Two arms reach forward from a robot carriage to keep a second carriage at a distance. Each needs an end that can meet the other carriage and take a buffer when one is fitted.

The arm is a steel channel, 100 wide and 50 high with 6 mm walls, open at the top. Measured from its underside, on its centre line, the buffer's M12 stud sits at 55; the buffer's foot is 50 across. The nut has to be reachable with the arm in place. If the drive pushes one carriage against the other, each arm takes 2.8 kN. This is an indoor welding hall. Quantity: 240 a year.

The buffer sits higher than the channel, so the end has to rise above it. I use a 15 mm S235 plate, 104 wide and 88 high, welded on flush with the channel's underside. The buffer's foot covers the heights from 30 to 80, and the plate backs all of it.

The 13.5 mm hole is at 55, which is 11 above the plate's middle. Behind it the channel is open at the top, so the nut can be reached from above.

Between the side walls the plate bends like a beam 88 long: 2.8 kN x 88 / 4 = 62 N m. Through the hole 74.5 mm of height remain, which gives about 22 MPa. The outline is laser-cut with 2 mm corner radii, and the hole is drilled in a jig.

The model, in build123d:

```python
"""Nose plate, drawn lying flat: +y is up, and y = 0 is its middle, 44 above the channel's underside."""

from collections import namedtuple
from build123d import *

SPAR_PLATE_W, SPAR_PLATE_T = 104, 15
NOSE_H, NOSE_HOLE_Z = 88, 55
Metric = namedtuple("Metric", "pitch clearance head key flats hex_h nut_h")
METRIC = {
    2.5: Metric(0.45, 2.7, 4.5, 2, 5, 1.7, 2), 4: Metric(0.7, 4.5, 7, 3, 7, 2.8, 3.2), 5: Metric(0.8, 5.5, 8.5, 4, 8, 3.5, 4.7),
    6: Metric(1, 6.6, 10, 5, 10, 4, 5.2), 8: Metric(1.25, 9, 13, 6, 13, 5.3, 6.8), 10: Metric(1.5, 11, 16, 8, 16, 6.4, 8.4),
    12: Metric(1.75, 13.5, 18, 10, 18, 7.5, 10.8), 16: Metric(2, 17.5, 24, 14, 24, 10, 14.8), 20: Metric(2.5, 22, 30, 17, 30, 12.5, 18),
}
DOWN = (0, 0, -1)
STANDING = (Align.CENTER, Align.CENTER, Align.MIN)


def grid(xs, ys, zs):
    xs, ys, zs = (v if isinstance(v, (list, tuple)) else [v] for v in (xs, ys, zs))
    return [(x, y, z) for x in xs for y in ys for z in zs]


Holes = namedtuple("Holes", "points along d depth through thread thread_depth sink countersink ream", defaults=(True, 0, 0, None, 0, False))


def clear(m, points, depth, along=DOWN):
    return Holes(points, along, METRIC[m].clearance, depth)


def cut_holes(sets):
    for s in sets:
        with Locations(*[Plane(p, z_dir=s.along).location for p in s.points]):
            if s.thread:
                Cylinder(s.thread / 2, s.thread_depth, align=STANDING, mode=Mode.SUBTRACT)
            if s.depth > s.thread_depth:
                Cylinder(s.d / 2, s.depth, align=STANDING, mode=Mode.SUBTRACT)
            if s.sink:
                Cylinder(s.sink[0] / 2, s.sink[1], align=STANDING, mode=Mode.SUBTRACT)
            if s.countersink:
                Cone(s.countersink / 2, 1, s.countersink / 2 - 1, align=STANDING, mode=Mode.SUBTRACT)


NOSE_PLATE_HOLES = [clear(12, grid(0, NOSE_HOLE_Z - NOSE_H / 2, SPAR_PLATE_T), SPAR_PLATE_T)]
width = SPAR_PLATE_W
length = NOSE_H
thickness = SPAR_PLATE_T
radius = 2
holes = NOSE_PLATE_HOLES

with BuildPart() as part:
    with BuildSketch():
        RectangleRounded(width, length, radius) if radius else Rectangle(width, length)
    extrude(amount=thickness)
    cut_holes(holes)

result = part.part
```
